Driven by a steel worm, this wheel turns about a vertical axis and raises a Tr40x7 screw that cannot rotate and has two 8.1 mm slots along it. The worm is single-start, right-hand, module 3, 40 mm pitch diameter, with its axis 56 mm from the wheel's and in the wheel's middle plane; the ratio is 24:1. From that plane, thrust bearings of 55 x 78 x 16 mm seat at 19.5 mm above and below, and beyond them 55 mm plain bores take side load; there is room from 51 mm below to 63 mm above, 86 mm in diameter between the bearings. A 45.9 mm collar on the screw's lower end must rise inside to 19.5 mm above the plane and stop there. The load is 24 kN down with 82 N m, at 62.5 rpm, in grease. The shop's hobber feeds only along the axis. Yearly need: 300.

Teeth and nut both slide on steel, so one piece of phosphor bronze serves as both. It is sand cast, then turned.

The 24 teeth have a 72 mm pitch diameter and a 30 mm face. They wrap round the worm, which gives line contact across the face where a plain helical wheel would touch near a point. Such teeth need a radial hob feed, so each gap is ball milled.

The nut sits high, from 19.5 to 62.5 mm. Below it a 46 mm bore lets the collar rise, and the nut's lower face is the stop. At least 37 mm of thread carries: with 336 mm² per turn, 24,000 / (336 x 37/7) = 14 MPa. Both mouths are coned, so no feather edge is left.

The hubs are 55.01 mm under the bearing washers and 54.92 mm where they run in the plain bores. Three 4 mm holes in the upper hub take grease from the gear room to the nut's thread.

The part in build123d (millimetres):

```python
"""Worm wheel. A throated wheel: its flanks are the envelope of the worm, and touch it along lines across the face."""

import math
from build123d import *

UP = (Align.CENTER, Align.CENTER, Align.MIN)
RUN = 0.08  # off the diameter of a journal
SNUG = 0.01
RISEN = 3
RATIO, MODULE, PRESSURE_ANGLE = 24, 3, 20
WORM_Y, WORM_Z = -56, 61.5
WORM_LEAD, WORM_D, WHEEL_D = math.pi * MODULE, 40, MODULE * RATIO
SCREW_D, SCREW_ROOT, SCREW_LEAD, FLANK = 40, 32, 7, 15  # Tr40x7, ISO 2904
NUT_MINOR, NUT_MAJOR, THREAD_PLAY = 33.2, 41, 0.15
THREAD_DEPTH, THREAD_START = (SCREW_D - SCREW_ROOT) / 2, 30  # screw and nut are coned off to the thread's root, the screw's lower end at 45 degrees and the rest at this angle to the end faces, so that no feather edge is left
THREAD_RUN, NUT_MOUTH = THREAD_DEPTH * math.tan(math.radians(THREAD_START)), NUT_MINOR + 2 * THREAD_DEPTH
THRUST_BORE = 55
WHEEL_FACE, WHEEL_SHOULDER, WHEEL_SHOULDER_D, WHEEL_SEAT = 30, 19.5, 70, 26
WHEEL_BOTTOM, WHEEL_TOP, NUT_BOTTOM, WHEEL_BORE, WHEEL_BACKLASH = -47.5, 62.5, 19.5, 46, 0.1
WHEEL_OD, THROAT_R, GAP_R = WHEEL_D + 3 * MODULE, WORM_D / 2 - MODULE, WORM_D / 2 + 1.25 * MODULE  # the tips and the roots of the teeth wrap the worm's axis at these radii
ROOT_FILLET, GAP_WRAP, GREASE_D = 1.25, 48, 4  # a gap runs so many degrees round the worm, to each side
COVER_Z = 119
BOSS_TOP = 29
GUIDE_TURN = 120
BOSS_Z = COVER_Z + BOSS_TOP
SHOULDER_Z = BOSS_Z + RISEN


def section(*corners):
    """Half the section of a round piece, from corners (radius, z); a third number is a chamfer, or a radius if it is negative."""
    with BuildSketch() as half:
        Polygon(*[corner[:2] for corner in corners], align=None)
        for r, z, size in (corner for corner in corners if len(corner) > 2):
            vertex = half.vertices().sort_by_distance((r, z, 0))[0]
            chamfer(vertex, size) if size > 0 else fillet(vertex, -size)
    return Plane.XZ * half.sketch


def thread_groove(root, crest, root_width, flank, lead, z, turns):
    """The turns of a right-hand groove from the radius root out past the radius crest; the first starts at height z on +x."""
    past = crest + math.copysign(0.4, crest - root)
    wide = root_width / 2 + abs(past - root) * math.tan(math.radians(flank))
    with BuildPart() as turn:
        sweep(section((root, -root_width / 2), (past, -wide), (past, wide), (root, root_width / 2)), Edge.make_helix(lead, lead, crest), is_frenet=True)
    return [turn.part.moved(Pos(0, 0, z + k * lead)) for k in range(turns)]


def groove_root(lead, depth, flank, play):
    """The width of a thread's groove at a depth below its pitch line."""
    return lead / 2 - 2 * depth * math.tan(math.radians(flank)) + play


SCREW_GROOVE = groove_root(SCREW_LEAD, (SCREW_D - SCREW_LEAD / 2 - SCREW_ROOT) / 2, FLANK, THREAD_PLAY)
NUT_PHASE = (SHOULDER_Z - WORM_Z + SCREW_LEAD * (0.5 - GUIDE_TURN / 360)) % SCREW_LEAD
GREASE_HOLES = [(NUT_PHASE + SCREW_LEAD * (3 + turn / 360), turn) for turn in (0, 120, 240)]  # from the gear room, through the upper bearing, into the nut's groove


def radial(z, turn):
    """A place on the axis whose z points outward, at the angle turn."""
    return Pos(0, 0, z) * Rot(0, 0, turn) * Rot(0, 90, 0)


def wheel_hub(side, end):
    """From the wheel's end in to its rim: journal, bearing seat, shoulder."""
    return [((THRUST_BORE - RUN) / 2, end, 0.8), ((THRUST_BORE - RUN) / 2, side * (WHEEL_SEAT + 1)), ((THRUST_BORE + SNUG) / 2, side * WHEEL_SEAT), ((THRUST_BORE + SNUG) / 2, side * WHEEL_SHOULDER),
            (WHEEL_SHOULDER_D / 2, side * WHEEL_SHOULDER), (WHEEL_OD / 2, side * WHEEL_FACE / 2)]


WHEEL_INSIDE = [(WHEEL_BORE / 2, WHEEL_BOTTOM, 1.5), (WHEEL_BORE / 2, NUT_BOTTOM), (NUT_MOUTH / 2, NUT_BOTTOM), (NUT_MINOR / 2, NUT_BOTTOM + THREAD_RUN),
                (NUT_MINOR / 2, WHEEL_TOP - THREAD_RUN), (NUT_MOUTH / 2, WHEEL_TOP)]


def gap_angle(r, z):
    """The angle from +x of the gap's +y flank, at radius r and height z: the farthest that the worm's thread reaches there as the two turn together."""
    def reach(across):
        along = math.sqrt(r**2 - across**2)
        depth = -WORM_Y - along
        thread_edge = WORM_LEAD / 4 + WHEEL_BACKLASH / 2 - (math.hypot(depth, z) - WORM_D / 2) * math.tan(math.radians(PRESSURE_ANGLE)) + MODULE / 2 * math.atan2(z, depth)
        return math.atan2(across, along) - (across - thread_edge) / (WHEEL_D / 2)

    widest = math.sqrt(r**2 - (-WORM_Y - math.sqrt(GAP_R**2 - z**2)) ** 2)
    return max(reach(widest * k / 50) for k in range(-50, 51))


def gap_flank(radius, wrap):
    """The y of that flank, at a radius from the worm's axis and the angle wrap round it."""
    x, y, z = -WORM_Y - radius * math.cos(wrap), 0, radius * math.sin(wrap)
    for _ in range(4):
        y = x * math.tan(gap_angle(math.hypot(x, y), z))
    return y


def tooth_gap(wrap):
    """The gap between two teeth, in a plane through the worm's axis; its -y flank is the +y flank upside down."""
    radii = [GAP_R - ROOT_FILLET - MODULE * 3 * k / 7 for k in range(8)]
    left, right = [(radius, gap_flank(radius, wrap)) for radius in radii], [(radius, -gap_flank(radius, -wrap)) for radius in radii]
    root = [(GAP_R, right[0][1] + ROOT_FILLET), (GAP_R, left[0][1] - ROOT_FILLET)]
    with BuildSketch(Plane((-WORM_Y, 0, 0), x_dir=(-math.cos(wrap), 0, math.sin(wrap)), z_dir=(-math.sin(wrap), 0, -math.cos(wrap)))) as gap:
        with BuildLine():
            add([Edge.make_spline(flank, parameters=range(len(radii))) for flank in (left, right[::-1])])
            Line(left[-1], right[-1])
            RadiusArc(right[0], root[0], -ROOT_FILLET)
            Line(*root)
            RadiusArc(root[1], left[0], -ROOT_FILLET)
        make_face()
    return gap.sketch


def wheel_gap():
    with BuildPart() as gap:
        loft([tooth_gap(math.radians(wrap)) for wrap in range(-GAP_WRAP, GAP_WRAP + 1, 8)])
    return gap.part


with BuildPart() as wheel:
    revolve(section(*wheel_hub(-1, WHEEL_BOTTOM), *wheel_hub(1, WHEEL_TOP)[::-1], *WHEEL_INSIDE[::-1]), Axis.Z)
    Torus(-WORM_Y, THROAT_R, mode=Mode.SUBTRACT)
    add(thread_groove(NUT_MAJOR / 2, NUT_MINOR / 2, SCREW_GROOVE, FLANK, SCREW_LEAD, NUT_PHASE, 9), mode=Mode.SUBTRACT)
    with Locations(*[radial(z, turn) for z, turn in GREASE_HOLES]):
        Cylinder(GREASE_D / 2, THRUST_BORE, align=UP, mode=Mode.SUBTRACT)
    with PolarLocations(0, RATIO, start_angle=180 / RATIO):
        add(wheel_gap(), mode=Mode.SUBTRACT)

result = wheel.part
```
